This is the front of a mains-powered bench pump's case; 2,000 a year. Positions are from the case's centreline and the bench.

- Closes a cover with 3 mm walls, 179 mm wide, from 5 to 185 mm high; the joint leans back 6°.
- The pump head's drive passes through, 31.5 mm left and 60 mm high: a 22 mm coupling, and four 7 mm hexagon posts 32 mm beside and 13 mm above or below it. An 86 x 50 mm gasket presses on a vertical face there.
- Display: 145 mm high, above the drive, board screws at ±40 and ±17 mm, the board 10.7 mm behind the face, under an 82 x 25 x 1 mm pane and an 89 x 37 mm foil.
- Controls: 52.3 mm right, 87 mm high, under a 43 x 133 mm foil; knob 47.5 mm above centre, 19.2 x 13 mm rocker cut-out 42 mm below, four keys between, 8.6 mm to either side, 6.5 mm above and 15 mm below centre. Their board lies 9.5 mm behind the face, with screws 15 mm to either side, 22 mm above and 29.5 mm below centre.
- Both foils are 0.3 mm thick and face the user 10° upwards.
- Four chassis screws, 2.9 mm, 25 mm high: 68 mm left and 5 mm right through a flange 18 mm behind the vertical face, 27 and 76 mm right through one 28 mm behind it. The flanges reach from 74 mm left to 10 mm right and from 21 to 81 mm right; the chassis floor, 5 to 6.5 mm high, runs in to them.
- Drips, ethanol wiping, mains inside.

Mains inside calls for a flame-retardant plastic, and the many seats and bosses for a moulding, so this is ABS V0 with 3 mm walls.

The main face leans back 10° for reading. The gasket needs a vertical face, so a bulge about 100 mm wide stands out round the drive, and its upper part leans back again for the display. The coupling gets a 26 mm hole and each post a 10 mm one, so neither touches the plastic.

Foils lie in recesses 0.3 mm deep, flush with the face, and the pane has its own rebate. The board bosses stand along the mould's pull although the boards lean; their ends are cut to the boards' angle. The eight pilot holes, 1.7 mm wide and 5.6 mm deep, lean too, 10° off the pull, so a straight mould pin would catch by about 1 mm. The bosses are therefore moulded solid and the holes drilled from behind, in a jig with a depth stop, square to the bosses' ends. That's 16,000 holes a year, but the screws stand square to the boards. The wall is thinned beside the rocker for its snaps.

A lip tucks inside the cover with 0.2 mm to spare. The bezel is 1.5 mm smaller than the cover at the top and sides, so a small mismatch reads as a step.

The model, in CadQuery:

```python
"""Bezel."""

from math import cos, radians, sin, tan
import cadquery as cq

SIDES = (-1, 1)
WALL = 3
DRAFT = 0.6
FOOT_H = 5
TOP_Z = 185
BODY_HALF = 89.5
BEZEL_STEP = 1.5
SEAM_LEAN, FACE_LEAN, BEZEL_TAPER, TOP_FALL, CORNER_R = 6, 10, 3, 3, 12
CHIN_Y, CHIN_Z, FACE_Y, KNEE_Z, BULGE_HALF, COVE_R = -27.5, 30, -40, 120, 50, 6
FOIL_T, FOIL_R, DISPLAY_FOIL, KEYPAD_FOIL, WINDOW = 0.3, 3, (89, 37), (43, 133), (77, 20)
PANE = (82, 25, 1)
KNOB_AT, ROCKER_AT, ROCKER_CUT, KEY = (0, 47.5), (0, -42), (19.2, 13), (13.5, 14.5)
KEYS = [(x, y) for y in (6.5, -15) for x in (-8.6, 8.6)]
PANEL_BOARD_Z = -9.5
PANEL_POSTS = [(x, y) for y in (-29.5, 22) for x in (-15, 15)]
POST_HOLE = (1.7, 5.6)  # pilot for the panel screws
LCD_Z, LCD_POSTS = -10.7, [(x, y) for y in (-17, 17) for x in (-40, 40)]
HEAD_X, AXIS_Z = -31.5, 60
BEZEL_BORE = 26
PLATE_SCREWS = [(x, y) for y in (-13, 13) for x in (-32, 32)]
POST_HOLE_D = 10
FRONT_FLANGES = [(-74, 10, -22), (21, 81, -12)]
BEZEL_SCREWS = [(x, y, 25) for a, b, y in FRONT_FLANGES for x in (a + 6, b - 5)]


def seam_y(z):
    return (z - FOOT_H) * tan(radians(SEAM_LEAN))


def face_y(z, y0=CHIN_Y, z0=FOOT_H):
    return y0 + (z - z0) * tan(radians(FACE_LEAN))


def facing(x, y, z, lean=0):
    """A plane that looks at the user, with x to the right and y up."""
    return cq.Plane((x, y, z), (1, 0, 0), (0, -cos(radians(lean)), sin(radians(lean))))


def flank(s, half, y, lean, taper):
    """A side plane that leans in towards the top and widens towards the rear."""
    return cq.Plane((half, y, FOOT_H), (0, 1, s * tan(radians(taper)) * 0 + tan(radians(taper)) / tan(radians(lean))) if lean else (0, 0, 1), (s, -tan(radians(taper)), tan(radians(lean))))


def shifted(plane, x, y, z):
    """A parallel plane with its origin at a point given in the plane's own coordinates."""
    return cq.Plane(plane.toWorldCoords((x, y, z)), plane.xDir, plane.zDir)


def trim(body, plane, depth=500):
    """Removes what lies above a plane, or below it if the depth is negative."""
    return body.cut(cq.Workplane(plane).rect(600, 600).extrude(depth))


def rounded(w, h, r):
    return cq.Sketch().rect(w, h).vertices().fillet(r)


def pull(plane, sketch, start, depth):
    """A sketch on a leaning plane, extruded along the mould's pull (y)."""
    place = cq.Location((0, start, 0)) * plane.location
    solids = [cq.Solid.extrudeLinear(f.moved(place), cq.Vector(0, depth, 0)) for f in sketch]
    return cq.Workplane(obj=cq.Compound.makeCompound(solids))


MOUNT = cq.Plane((HEAD_X, FACE_Y, AXIS_Z), (1, 0, 0), (0, 1, 0))
SEAM = facing(0, 0, FOOT_H, SEAM_LEAN)
KEYPAD = facing(52.3, face_y(87), 87, FACE_LEAN)
DISPLAY = facing(HEAD_X, face_y(145, FACE_Y, KNEE_Z), 145, FACE_LEAN)
BOARD_POSTS = [shifted(plane, *p, z) for plane, posts, z in ((DISPLAY, LCD_POSTS, LCD_Z), (KEYPAD, PANEL_POSTS, PANEL_BOARD_Z)) for p in posts]


def flank_edges(body):
    """The edges round a body's two side faces, without those at the floor and at the rear."""
    rear = body.val().BoundingBox().ymax
    return body.faces("<X or >X").edges().filter(lambda e: e.positionAt(0.5).z > 12 and e.positionAt(0.5).y < rear - 14)


def case_block(profile, corner, radius, flanks, edge):
    """A side profile with one rounded corner, between two side planes."""
    block = cq.Workplane("YZ").polyline(profile).close().extrude(100, both=True)
    block = block.edges(cq.selectors.NearestToPointSelector((0, *profile[corner]))).fillet(radius)
    for plane in flanks:
        block = trim(block, plane)
    if edge:
        block = flank_edges(block).fillet(edge)
    return block


def brow(inset, drop, y0, z0):
    """Where a leaning face meets the bezel's falling top, and that top's far end."""
    fall, z = tan(radians(TOP_FALL)), TOP_Z - BEZEL_STEP - drop - inset
    y = face_y(z, y0, z0) + inset
    low = z - (seam_y(TOP_Z) - y) * fall
    return [(50, low + (50 - y) * fall), (face_y(low, y0, z0) + inset, low)]


def bezel_body(i):
    """The bezel's outside (i = 0) or its room (i = WALL)."""
    lean = DRAFT + BEZEL_TAPER * tan(radians(SEAM_LEAN))
    base = [*brow(i, 0, CHIN_Y, FOOT_H), (face_y(FOOT_H + 0.5 + i) + i, FOOT_H + 0.5 + i), (50, FOOT_H - 0.5 + i)]
    bulge = [*brow(i, 0.4, FACE_Y, KNEE_Z), (FACE_Y + i, KNEE_Z), (FACE_Y + i, CHIN_Z), (CHIN_Y + 2 + i, 7 + i), (50, 6 + i)]
    block = case_block(base, 1, CORNER_R - i, [], 0)
    head = case_block(bulge, 1, CORNER_R - i, [flank(s, HEAD_X + s * (BULGE_HALF - i), FACE_Y, 0, 1.5 if s < 0 else 5) for s in SIDES], 0 if i else 3)

    def in_the_cove(e):
        """Whether an edge lies where the two blocks meet."""
        middle = cq.Vertex.makeVertex(*e.positionAt(0.5).toTuple())
        return all(b.val().distance(middle) < 0.01 for b in (block, head))

    body = block.union(head).edges().filter(in_the_cove).fillet(COVE_R)
    for s in SIDES:
        body = trim(body, flank(s, s * (BODY_HALF - BEZEL_STEP - i), 0, lean, BEZEL_TAPER))
    if not i:
        body = flank_edges(body).fillet(2.5)
    return trim(body, shifted(SEAM, 0, 0, -i), -500)


def bezel_skin():
    skin = bezel_body(0)
    for plane, (w, h) in ((DISPLAY, DISPLAY_FOIL), (KEYPAD, KEYPAD_FOIL)):  # recesses for the foils
        recess = rounded(w + 0.4, h + 0.4, FOIL_R + 0.2)
        skin = skin.cut(cq.Workplane(shifted(plane, 0, 0, -FOIL_T)).placeSketch(recess).extrude(1, taper=-15))
    # rebate for the pane
    rebate = rounded(PANE[0] + 0.4, PANE[1] + 0.4, 1.2)
    return skin.cut(cq.Workplane(shifted(DISPLAY, 0, 0, -FOIL_T - PANE[2])).placeSketch(rebate).extrude(2, taper=-15))


def bezel_lip():
    """It tucks under the cover's front edge."""
    lip = cq.Sketch()
    for inset, mode in ((WALL + 0.2, "a"), (WALL + 1.4, "s")):
        half, high = BODY_HALF - inset, (TOP_Z - FOOT_H - inset) / cos(radians(SEAM_LEAN))
        top = half - high * tan(radians(DRAFT))
        lip = lip.polygon([(-half, 0), (half, 0), (top, high), (-top, high), (-half, 0)], mode=mode)
    return pull(SEAM, lip.rect(200, 12, mode="s"), 0, 2.5)


bezel = bezel_skin().cut(bezel_body(WALL)).union(bezel_lip())

# the chassis floor runs in here
(left, _, y0), (step, _, y1) = FRONT_FLANGES
bezel = bezel.cut(
    cq.Workplane("XY")
    .polyline([(left - 1, 1), (left - 0.5, y0 - 0.3), (step - 10.5, y0 - 0.3), (step - 10, y1 - 0.3), (81.5, y1 - 0.3), (82, 1)])
    .close()
    .extrude(FOOT_H + WALL + 1.5)
)

for seat in BOARD_POSTS:  # they stand along the mould's pull, and their ends lean with the boards
    post = cq.Solid.makeCone(2.3, 2.45, 9.5, seat.origin + cq.Vector(0, 1, 0.45), cq.Vector(0, -1, 0))
    bezel = bezel.union(trim(cq.Workplane(obj=post), seat, -500))
for seat in BOARD_POSTS:  # drilled after moulding, since they lean off the mould's pull
    bezel = bezel.cut(cq.Workplane(seat).circle(POST_HOLE[0] / 2).extrude(POST_HOLE[1]))

for x, y, z in BEZEL_SCREWS:  # chassis bosses, which end inside the sloping chin
    cone = cq.Solid.makeCone(3, 3.2, 15 if x < 15 else 10.5, cq.Vector(x, y, z), cq.Vector(0, -1, 0))
    boss = cq.Workplane(obj=cone).cut(cq.Workplane(facing(x, y, z)).circle(1.15).extrude(8.8))
    bezel = bezel.union(trim(boss, facing(0, FACE_Y + WALL / 2, CHIN_Z, -32)))

# window, knob, rocker and keys
middle = -(WALL + FOIL_T) / 2
openings = [
    (DISPLAY, (0, 0), rounded(WINDOW[0] + 0.6, WINDOW[1] + 0.6, 2)),
    (KEYPAD, KNOB_AT, cq.Sketch().circle(3.8)),
    (KEYPAD, ROCKER_AT, cq.Sketch().rect(ROCKER_CUT[0], ROCKER_CUT[1] + 0.3)),
    *[(KEYPAD, at, rounded(KEY[0] + 1.4, KEY[1] + 2, 1)) for at in KEYS],
]
for plane, at, sketch in openings:
    bezel = bezel.cut(pull(shifted(plane, *at, middle), sketch, -1.8, 3.6))

# thinned for the rocker's snaps
bezel = bezel.cut(pull(shifted(KEYPAD, *ROCKER_AT, -2.3), cq.Sketch().rect(ROCKER_CUT[0] + 4, 9), 0, 1))

# the coupling and the bracket's posts come through
bezel = bezel.cut(
    cq.Workplane(MOUNT)
    .circle(BEZEL_BORE / 2)
    .pushPoints(PLATE_SCREWS)
    .circle(POST_HOLE_D / 2)
    .extrude(WALL, taper=-1)
)

result = bezel
```
